- 60 a year, for the rear of an automatic welder.
- It guides a 16 mm torch lead down behind the bench, and closes the top of the post that carries it.
- Post: 90 mm square outside, corner radius 4. Its axis is the datum.
- The lead drops 60 left of the axis and 95 behind it. The bench ends 55 behind the axis.
- The lead's plug, 50 across, must pass through without being taken off. A rubber edging stands 4 into the opening all round.
- About 20 N of lead hangs from it. If the lead snags, it can pull with up to 2250 N.
- It sits in the open, near spatter.

One flat plate can be both cap and guide, so this is a single laser-cut piece of 6 mm S235, 152 × 187.

The eye is 70 across. The edging, which its designer is asked to choose for a 70 hole in 6 mm plate, leaves 62, so the 50 mm plug passes with 6 to spare all round. The eye's front edge lies 60 behind the post's axis, 5 clear of the bench, and the lead falls freely. A rim of 12 runs round the outer sides of the eye.

Two edges of the plate lie flush with the post's front and right faces. The corners have the tube's own 4 mm radius.

At the post's rear face, 20 N on a 50 mm lever bends a section 152 wide and 6 thick: 1000 / 912 = 1.1 MPa. A hard snag is another matter, and sets the thickness: a snagged lead can pull with 2250 N, and about 1070 N straight up would bend a 3 mm plate there, less than half of that. At 6 mm the pull gives 2250 × 50 / 912 = 123 MPa, against a yield point of 235. Even so, the lead must run free.

CAD program (build123d, mm):

```python
"""Lead guide."""

from build123d import *

TUBE_R = 4
POST = 90
POST_X = 770
POST_Y = 745
POST_CAP_T = 6  # a snagged lead would bend a 3 mm plate
GUIDE_AT, GUIDE_D, GUIDE_RIM = (710, 840), 70, 12  # the eye lets the torch's plug through


def outline(xs, ys, r=0):
    with BuildSketch() as sketch:
        with Locations((sum(xs) / 2, sum(ys) / 2)):
            Rectangle(xs[1] - xs[0], ys[1] - ys[0])
        if r:
            fillet(sketch.vertices(), r)
    return sketch.sketch


# Caps the post; its eye guides the torch lead down behind the bench
x, y, r = GUIDE_AT[0] - POST_X, GUIDE_AT[1] - POST_Y, GUIDE_D / 2 + GUIDE_RIM
with BuildPart() as p:
    extrude(outline((x - r, POST / 2), (-POST / 2, y + r), TUBE_R), POST_CAP_T)
    with Locations((x, y)):
        Hole(GUIDE_D / 2)

result = p.part
```
